Lets a fitter plug a 6.3 x 0.8 receptacle (IEC 61210) onto a screw terminal.

- Datum: axis of the terminal's M4 screw. The terminal's top face is 8 square round it.
- On top of the tab sits a Ø9 washer or a wire clamp that reaches 4.75 from the axis towards the receptacle.
- An insulating fin stands 7.2 to one side of the axis; a cover's wall is 20.8 ahead, with a break-out arch for the wire, 10 wide and 10.5 high, in line with the terminal.
- Current 6 A; indoor air; must not tarnish at the contact.
- Quantity: 10,000 a year.

The standard fixes the blade: 6.3 wide, 0.8 thick, 8 long here, with a 1.7 mm detent hole and bevelled tip corners. What remains is the eye and the distance.

The eye is as wide as the terminal, 8 mm, with a 4.3 mm hole for the screw. It stays inside the fin. The blade starts 5 mm from the axis, just past the clamp and washer, so the receptacle can go fully home. Its tip is at 13 mm, which leaves 7.8 mm to the cover. A crimped receptacle is about 20 mm long and so reaches some 25 mm from the axis: its barrel passes out through the cover's arch, which must be broken out first. The cover's wall is 1.5 thick, so nearly 3 mm of the live barrel ends up outside it: the receptacle must have an insulated barrel.

At the detent hole 3.7 mm² is left, so 6 A means 1.6 A/mm². The tab is flat and is pierced and blanked from brass strip in one die, then tumbled and tinned. Cartridge brass is hard enough for repeated plugging.

The model, in build123d:

```python
"""Push-on tab."""

from build123d import *

POST_W = 8
TAB_W, TAB_T, TAB_L, TAB_DETENT = 6.3, 0.8, 8, 1.7  # IEC 61210 push-on tab
TAB_END, TAB_HOLE = 13, 4.3
TAB_HALF = [(-POST_W / 2, -POST_W / 2, 2), (TAB_END - TAB_L, -POST_W / 2, 0.4), (TAB_END - TAB_L, -TAB_W / 2, 0.4),
            (TAB_END - 1, -TAB_W / 2, 0.4), (TAB_END, 1 - TAB_W / 2, 0.4)]
TAB_OUTLINE = TAB_HALF + [(x, -y, r) for x, y, r in reversed(TAB_HALF)]
TAB_HOLES = [((0, 0), TAB_HOLE), ((TAB_END - TAB_L / 2, 0), TAB_DETENT)]

with BuildPart() as part:
    with BuildSketch() as flat:
        Polygon(*[(x, y) for x, y, _ in TAB_OUTLINE], align=None)
        for x, y, r in TAB_OUTLINE:
            fillet(flat.vertices().sort_by_distance((x, y, 0))[0], r)
        for at, d in TAB_HOLES:
            with Locations(at):
                Circle(d / 2, mode=Mode.SUBTRACT)
    extrude(amount=TAB_T)

result = part.part
```
